The forearm of a robot that lifts 2,400 kg pivots at the elbow and is moved by a link at its tail. Datum: elbow axis and middle plane; x forward, z up, y to the far side.

- Elbow: two 140 mm pins, pressed in from the sides. The lower arm's ears stand 480 apart.
- Link: eye 100 wide at x −1,222, z 0, y −120. Its pin turns in two 80 × 125 × 29 bearings, outer sides 102 either side of the eye's middle. A cap 216 across holds each bearing, with six M8 on 164.
- Wrist housing: at x 745, centre z 330; 594 bore, 20 M16 on 638.
- Motor plate: at x −529; 392 spigot centred at z 352, six M10.
- An 80 mm drive tube along z 330: 125 × 22 bearing at x −400, 100 × 10 seal at x 716.
- Cables enter round the elbow and leave on the far side through a 100 mm grommet.
- Lower arm and link hang parallel below the forearm. From square to it, their lower ends swing 75° back and 65° forward.

Loads: 23.5 kN at x 2,200; link pull 222 kN, along the link when its lower end is 75° back. Thirty a year, IP54.

Bending, a gear case, a cable way and an offset tail have to share one body. A cored sand casting in ductile iron does it in one piece, and 30 a year pay only for patterns.

The front is a barrel 678 mm across, wide enough for the M16 circle. Behind it the body narrows to a waist 480 mm high. Walls are 12 mm, and 18 mm in the belly, where elbow and link forces meet.

Two bulkheads stand inside. One holds the tube's bearing, the other its seal, and they keep the gear grease away from the cables, which come up through an open belly.

The side faces are 460 mm apart, 10 mm clear of each ear, with 140 mm bores for the pins. The tail lies in the link's plane and ends in two prongs 110 mm apart, which leaves 5 mm either side of the eye. A ground spigot, 593.8 mm across and 10 mm high, centres the wrist housing.

The model, in CadQuery:

```python
"""Forearm."""

import math
import cadquery as cq

TAIL_LENGTH = 1222  # the crank is as long
ELBOW_RISE = 330
LINK_Y = -120  # plane of crank, rear link and tail
WALL = 12
HEAVY_WALL = 18
STOCK = 3
DRAFT = 1
CASE_PLAY = 0.2
SEAT_GRIP = 0.03  # N7 in the housings
O_RING_SEAT = 1.45  # a corner groove's legs, in cords
PRONG_IN, PRONG_OUT = 55, 110
PIVOT_CAP_D = 216
FOREARM_A, FOREARM_BACK, FOREARM_FRONT, FOREARM_BARREL_R = 230, -529, 745, 339
PLATE_HALF = 207
PLATE_LOW = -206
GEAR_CASE_D = 392
GEAR_CASE_RISE = 22
BULKHEAD_X = -400
PORT_D = 100
ROLL_REDUCER_FLANGE = 590
BEARINGS = {"6016": (80, 125, 22), "32016": (80, 125, 29)}  # bore, outside, width
PITCH = {8: 1.25, 10: 1.5, 16: 2, 20: 2.5}
XY = cq.Location()


def side(y, x=0, z=0, way=-1):
    """Square to y, looking out along way."""
    return cq.Location(cq.Plane((x, y, z), (1, 0, 0), (0, way, 0)))


def end(x, y=0, z=0, way=1):
    """Square to x, looking out along way; its own y is up."""
    return cq.Location(cq.Plane((x, y, z), (0, way, 0), (way, 0, 0)))


def polar(r, degrees):
    return r * math.cos(math.radians(degrees)), r * math.sin(math.radians(degrees))


def circle_of(r, count):
    return [polar(r, (180 + 360 * k) / count) for k in range(count)]


def mirrored(points):
    """The points, and their images in the u axis in reverse order."""
    return [*points, *((u, -v) for u, v in reversed(points) if v)]


def outline(points):
    """A face through corners (u, v); a third number rounds that corner."""
    area = sum(a[0] * b[1] - a[1] * b[0] for a, b in zip(points, [*points[1:], points[0]]))
    corners = [cq.Vector(p[0], p[1], 0) for p in (points if area > 0 else points[::-1])]
    face = cq.Face.makeFromWires(cq.Wire.makePolygon(corners, close=True))
    for u, v, r in (p for p in points if len(p) == 3 and p[2] > 0):
        corner = min(face.Vertices(), key=lambda c: (c.Center() - cq.Vector(u, v, 0)).Length)
        face = face.fillet2D(r, [corner])
    return face


def rectangle(u0, u1, v0, v1, r=0):
    return outline([(u0, v0, r), (u1, v0, r), (u1, v1, r), (u0, v1, r)])


def disc(r, u=0, v=0):
    return cq.Face.makeFromWires(cq.Wire.makeCircle(r, cq.Vector(u, v, 0), cq.Vector(0, 0, 1)))


def oblong(width, length, u=0, v=0):
    """A round-ended pad that stands along v."""
    return cq.Face.makeFromWires(cq.Workplane("XY", origin=(u, v, 0)).slot2D(length, width, 90).val())


def merged(first, *more):
    return first.fuse(*more).clean().Faces()[0]


def inset(sketch, by):
    return cq.Face.makeFromWires(sketch.outerWire().offset2D(-by)[0]) if by else sketch


def prism(sketch, at, start, stop, draft=0):
    """Extrudes the sketch along the plane's normal from start to stop; with draft it narrows on the way."""
    solid = cq.Solid.extrudeLinear(sketch, cq.Vector(0, 0, abs(stop - start)), draft)
    if stop < start:
        solid = solid.mirror("XY")
    return solid.moved(at * cq.Location((0, 0, start)))


def turned(profile, at=XY):
    """Revolves corners (radius, height) about the plane's normal."""
    return cq.Workplane("XZ").polyline(profile).close().revolve(360, (0, 0, 0), (0, 1, 0)).val().moved(at)


def rod(d, at, start, stop):
    return cq.Solid.makeCylinder(d / 2, stop - start, cq.Vector(0, 0, start)).moved(at)


def facing(at, d, inner=0):
    top = STOCK + 1
    return turned([(inner / 2, 0), (d / 2, 0), (d / 2, top), (inner / 2, top)], at)


def bore(at, d, depth, cored=0, lead=1):
    """Fine-bored to H7 up to 100 mm; above that circle-milled, and ground where it is a fit.
    cored: the cut begins at this diameter, inside the cored hole; lead: the chamfer at its mouth, large where it holds an O-ring."""
    r = d / 2
    return turned([(cored / 2, -depth), (r, -depth), (r, -lead), (r + lead, 0), (cored / 2, 0)], at)


def bearing_seat(at, bearing, cored, depth=None):
    return bore(at, bearing[1] - SEAT_GRIP, depth or bearing[2], cored)


def spigot(at, d, height, out, inner=0):
    """Stands on the plane, which is faced out to the diameter out; its top is faced in to inner."""
    r, h, top = d / 2, height, height + STOCK + 1
    return turned([(r, 0), (out / 2, 0), (out / 2, top), (inner / 2, top), (inner / 2, h), (r - 1, h), (r, h - 1)], at)


def tapped_holes(at, points, size, depth):
    """depth is the thread's."""
    r = round(size - PITCH[size] + 0.01, 1) / 2
    drilled = depth + 3 * PITCH[size]
    hole = turned([(0, -drilled), (r, -drilled), (r, -depth), (size / 2, -depth), (size / 2, 0), (0, 0)])
    return [hole.moved(at * cq.Location((u, v, 0))) for u, v in points]


PIVOT_BEARING = BEARINGS["32016"]
PIVOT_BOLTS = circle_of(82, 6)
ELBOW_SEAT_D = 140
ELBOW_SEAT = 64


def prong(way):
    return side(LINK_Y + way * PRONG_OUT, -TAIL_LENGTH, way=way)


def pivot_cuts(at, depth):
    return [facing(at, PIVOT_CAP_D + 24, 100), bearing_seat(at, PIVOT_BEARING, PIVOT_BEARING[1] - 4 * STOCK, depth), *tapped_holes(at, PIVOT_BOLTS, 8, 18)]


ROLL_PILOT = ROLL_REDUCER_FLANGE + 4
HOUSING_BOLTS = circle_of(319, 20)
PLATE_BOLTS = [(y * u, z) for y, z in ((110, -184), (188, 130), (120, 222)) for u in (-1, 1)]
TAIL_FLOOR = ELBOW_RISE + PLATE_LOW - 4
WEB_EDGE = [(-1246, 113), (-880, 196), (-726, 217, 60), (-560, 417)]
ROLL_SEAL, ROLL_SEAL_X = (80, 100, 10), 716  # a bulkhead here shuts in the axis 4 reducer's grease
FOREARM_PORT = (-300, 300)  # cable way in the far wall
forearm_line = end(0, z=ELBOW_RISE)
FOREARM_PLUG = tapped_holes(cq.Location((-452, 0, 632)), [(0, 0)], 20, 52)
FOREARM_CUTS = [
    spigot(end(FOREARM_FRONT, z=ELBOW_RISE), ROLL_PILOT - CASE_PLAY, 10, 2 * FOREARM_BARREL_R + 12, 540),
    *tapped_holes(end(FOREARM_FRONT, z=ELBOW_RISE), HOUSING_BOLTS, 16, 30),
    prism(rectangle(-PLATE_HALF - 20, PLATE_HALF - 4.5, PLATE_LOW + 11, 300), end(FOREARM_BACK, z=ELBOW_RISE, way=-1), 0, STOCK + 1),
    bore(end(FOREARM_BACK, z=ELBOW_RISE + GEAR_CASE_RISE, way=-1), GEAR_CASE_D, 28, GEAR_CASE_D - 4 * STOCK, 3 * O_RING_SEAT),
    *tapped_holes(end(FOREARM_BACK, z=ELBOW_RISE, way=-1), PLATE_BOLTS, 10, 20),
    facing(end(ROLL_SEAL_X, z=ELBOW_RISE), 136, 80),
    bore(end(ROLL_SEAL_X, z=ELBOW_RISE), *ROLL_SEAL[1:], 80),
    facing(end(BULKHEAD_X, z=ELBOW_RISE, way=-1), 170, 100),
    bearing_seat(end(BULKHEAD_X, z=ELBOW_RISE, way=-1), BEARINGS["6016"], 108),
    *(cut for way in (-1, 1) for cut in (
        facing(side(way * FOREARM_A, way=way), 250, 110),
        bore(side(way * FOREARM_A, way=way), ELBOW_SEAT_D, ELBOW_SEAT + 6, ELBOW_SEAT_D - 4 * STOCK),
        *pivot_cuts(prong(way), PRONG_OUT - PRONG_IN + 2))),
    *FOREARM_PLUG]


def forearm_body(by):
    flank = merged(disc(184), outline([(FOREARM_BACK + 2, 48), (-384, 32), (-100, 22), (130, -120), (411, 171), (421, 453), (149, 462, 200), (-3, 504, 200), (-138, 508, 150), (-224, 487, 100),
                                       (-329, 409, 80), (FOREARM_BACK + 2, 415)]))
    spine = [(276, FOREARM_BACK + 2), (284, -160), (272, 3), (240, 176), (240, 473), (273, 517), (275, 575), (FOREARM_BARREL_R, 641), (FOREARM_BARREL_R, FOREARM_FRONT - 2)]
    plan = [(FOREARM_BACK - 10, PLATE_HALF + 1), (-400, PLATE_HALF + 1), (-250, 220), (421, 226), (473, 244), (480, 400), (800, 400)]
    barrel = turned([(0, spine[0][1] + by), (spine[0][0] - by, spine[0][1] + by), *((r - by, x + by / 3 * (470 < x < 700)) for r, x in spine[1:]), (0, spine[-1][1])], forearm_line)
    body = cq.Workplane(obj=barrel).intersect(prism(outline(mirrored([(x, y - by) for x, y in plan])), XY, -100, 800))
    for way in (-1, 1):
        body = body.union(prism(inset(flank, by), side(0), 0, way * (FOREARM_A - 2 - by), DRAFT))
    return body


def tail_beam():
    flank = merged(disc(116, -TAIL_LENGTH), outline([(-1246, 113), (-1192, -112), (-557, 48), (-500, 45), (-500, TAIL_FLOOR), (-1210, TAIL_FLOOR)]))
    beam = cq.Workplane(obj=prism(flank, side(LINK_Y), 2 - PRONG_OUT, PRONG_OUT - 2))
    return beam.cut(prism(rectangle(-1400, -890, -200, 200), side(LINK_Y), -PRONG_IN, PRONG_IN))


def tail_swell():
    """The near flank swells where the web leaves the beam."""
    flank = outline([(-1090, -86), (-557, 48), (-400, 36), (-400, 411), (FOREARM_BACK + 20, 413), *WEB_EDGE[:0:-1], (-1090, 148)])
    plan = outline([(-1100, 4 - FOREARM_A), (-830, -FOREARM_A - 14), (-640, -FOREARM_A - 14), (-410, 4 - FOREARM_A), (-410, 0), (-1100, 0)])
    return cq.Workplane(obj=prism(flank, side(0), FOREARM_A - 8, FOREARM_A + 20)).intersect(prism(plan, XY, -200, 500))


def forearm_skin():
    web = outline([*WEB_EDGE, (FOREARM_BACK + 20, 413), (FOREARM_BACK + 20, 100), (-1200, 100)])
    back = disc(274).intersect(rectangle(5 - PLATE_HALF, PLATE_HALF - 5, PLATE_LOW + 12, 300, 40)).Faces()[0]
    skin = (
        tail_beam()
        .union(prism(web, side(0), FOREARM_A - 12, FOREARM_A - 2))
        .union(tail_swell())
        .union(forearm_body(0))
        .union(prism(back, forearm_line, FOREARM_BACK - STOCK, FOREARM_BACK + 4))
        .union(turned([(0, FOREARM_FRONT - 4), (FOREARM_BARREL_R - 1, FOREARM_FRONT - 4), (FOREARM_BARREL_R - 1, FOREARM_FRONT + STOCK), (301, FOREARM_FRONT + STOCK), (300, FOREARM_FRONT + 10 + STOCK), (0, FOREARM_FRONT + 10 + STOCK)], forearm_line))
    )
    for way in (-1, 1):
        at = side(0)
        skin = skin.cut(prism(outline([(-400, 18), (-148, 241), (-60, 120), (-100, 0)]), at, way * (FOREARM_A - 7), way * (FOREARM_A + 5)))  # the ear sweeps over this relief
        skin = skin.union(prism(disc(118), at, way * (FOREARM_A - 12), way * (FOREARM_A + STOCK), 3))
        for x in (-64, 134):  # pads for a valve box
            skin = skin.union(prism(oblong(70, 145, x, 323), at, way * (FOREARM_A - 4), way * (FOREARM_A + 4), 10))
        skin = skin.union(prism(disc(PIVOT_CAP_D / 2 + 3), prong(way), -4, STOCK))
    skin = skin.union(prism(oblong(70, 145, -730, 131), side(0), FOREARM_A + 12, FOREARM_A + 20, 10))
    for x, top in ((-452, 632), (-329, 616), (-130, 620), (240, 582), (391, 583)):  # grease boss and hose clamp bosses
        skin = skin.union(prism(disc(30, x), XY, top - 32, top, 3))
    for angle in (0, 90, 180):  # lifting pads on the barrel
        at = cq.Location((0, 0, ELBOW_RISE), (1, 0, 0), angle - 90)
        skin = skin.union(prism(rectangle(580, 700, -68, 68, 22), at, 262, FOREARM_BARREL_R + 3, 2))
    return skin


def forearm_room():
    core = outline([(-900, -2), (-620, 66), (-545, 76), (-545, 92), (-900, TAIL_FLOOR - 34)])
    bulkhead = rectangle(-250, 250, 0, 700)
    room = (
        cq.Workplane(obj=prism(core, side(LINK_Y), -58, 72))  # the tail's core
        .union(forearm_body(WALL))
        .cut(prism(rectangle(-600, 330, -300, 130), side(0), -300, 300))  # the belly has heavy walls
        .union(forearm_body(HEAVY_WALL))
        .cut(prism(bulkhead, end(0), FOREARM_BACK - 1, FOREARM_BACK + 26))
        .cut(prism(bulkhead, end(0), BULKHEAD_X + 8, BULKHEAD_X + 8 + WALL))
        .cut(rod(156, forearm_line, BULKHEAD_X - STOCK, BULKHEAD_X + 30))
        .cut(turned([(FOREARM_BARREL_R, 680), (FOREARM_BARREL_R, 800), (284, 800), (284, FOREARM_FRONT - 12), (300, FOREARM_FRONT - 42)], forearm_line))
        .union(rod(GEAR_CASE_D - 2 * STOCK, end(FOREARM_BACK, z=ELBOW_RISE + GEAR_CASE_RISE), -40, 40))
        .union(rod(113, forearm_line, BULKHEAD_X - 10, BULKHEAD_X + 40))
        .cut(rod(2 * FOREARM_BARREL_R, forearm_line, ROLL_SEAL_X - 20, ROLL_SEAL_X - 10))
        .cut(rod(128, forearm_line, ROLL_SEAL_X - 11, ROLL_SEAL_X + STOCK))
        .union(rod(ROLL_SEAL[1] - 8, forearm_line, ROLL_SEAL_X - 30, ROLL_SEAL_X + 10))
        .union(rod(568, forearm_line, FOREARM_FRONT - 20, FOREARM_FRONT + 50))
    )
    for way in (-1, 1):
        window = cq.Location((0, 0, ELBOW_RISE), (1, 0, 0), way * 90)
        room = (
            room
            .cut(turned([(0, FOREARM_A - ELBOW_SEAT - 3), (92, FOREARM_A - ELBOW_SEAT - 3), (102, FOREARM_A), (0, FOREARM_A)], side(0, way=way)))
            .cut(prism(outline([(-410, 0), (-155, 252), (-40, 120), (-100, 0)]), side(0), way * (FOREARM_A - 19), way * FOREARM_A))
            .union(rod(PIVOT_BEARING[1] - 2 * STOCK, prong(way), -PRONG_OUT + 20, 40))
            .union(prism(rectangle(594, 688, -54, 54, 12), window, 240, FOREARM_BARREL_R - WALL))
        )
    return (
        room
        .union(rod(ELBOW_SEAT_D - 2 * STOCK, side(0), -FOREARM_A - 40, FOREARM_A + 40))
        .union(prism(outline([(-215, 10), (-215, -230), (215, -230), (215, 0), (100, 60), (-100, 60)]), side(0), -95, 95))  # the harness comes up through the belly
        .union(rod(PORT_D, side(0, *FOREARM_PORT, 1), 190, FOREARM_A + 30))
    )


skin = forearm_skin()
room = forearm_room()
piece = skin.cut(room).val().cut(*FOREARM_CUTS).clean()

result = cq.Workplane(obj=piece)
```
